A porous filter disc, 8 mm across and 2 mm thick, protects the breathing hole of an air cylinder. Design the piece that holds the disc in the vent plug and shields it from fingers and chips. The plug, an acetal moulding, has a round pocket 2.8 mm deep: 10 mm wide at the mouth, 9.6 mm over the lowest 1 mm, with a 5.5 mm air way in its floor. The piece should end level with the mouth and never come out. Air passes both ways at up to 0.33 litres a second, and the tightest hole upstream is 3 mm. Quantity: 20,000 a year.

I make it a small cup, open downward, so that one piece both holds the disc and covers it. Acetal matches the plug, which lets ultrasound weld the two together.

The cup is 9.9 mm across and 2.8 mm high. It slips into the pocket's mouth with 0.1 mm of play, then meets the 9.6 mm band; that 0.3 mm of overlap melts into the weld. Its inner pocket, 8.2 mm wide and 2 mm deep, takes the disc, and the plug's floor closes it in.

Three slots in the 0.8 mm top, parted by two 0.8 mm bars, leave about 30 mm² open. The 3 mm hole has 7 mm², so the grille isn't the bottleneck. One core forms both pocket and slots, so the mould needs no slides.

CAD program (CadQuery, mm):

```python
"""Vent grille. A cup that holds the filter, with three slots in its top."""

import cadquery as cq

EDGE = 0.2  # rounds the inner corner under the top
SMALL_LEAD = 0.3
GRILLE_D = 10
GRILLE_T = 0.8
SEAM = 0.15  # chamfer round the top; the plug's mouth has the same, which leaves a small groove between them
GRILLE_PLAY = 0.1  # in the pocket's mouth, which centres it
SLOTS_D, SLOT_W, BAR_W, SLOT_R = 7.4, 1.8, 0.8, 0.5
FILTER_D, FILTER_T, FILTER_PLAY = 8, 2, 0.2
GRILLE_H = GRILLE_T + FILTER_T
GRILLE_OUT_D = GRILLE_D - GRILLE_PLAY

pocket = (
    cq.Workplane("XY")
    .circle((FILTER_D + FILTER_PLAY) / 2)
    .extrude(FILTER_T)
    .faces(">Z")
    .edges()
    .fillet(EDGE)
)
grille = (
    cq.Workplane("XY")
    .circle(GRILLE_OUT_D / 2)
    .extrude(GRILLE_H)
    .cut(pocket)
    .faces("<Z")
    .edges()
    .chamfer(SMALL_LEAD)
    .faces(">Z")
    .edges()
    .chamfer(SEAM)
)

top = cq.Workplane("XY", origin=(0, 0, FILTER_T))
side_slots = (
    top.circle(SLOTS_D / 2)
    .extrude(GRILLE_T)
    .cut(top.rect(SLOTS_D, SLOT_W + 2 * BAR_W).extrude(GRILLE_T))
    .edges("|Z")
    .fillet(SLOT_R)
)
middle_slot = top.slot2D(SLOTS_D, SLOT_W).extrude(GRILLE_T)

result = grille.cut(side_slots).cut(middle_slot)
```
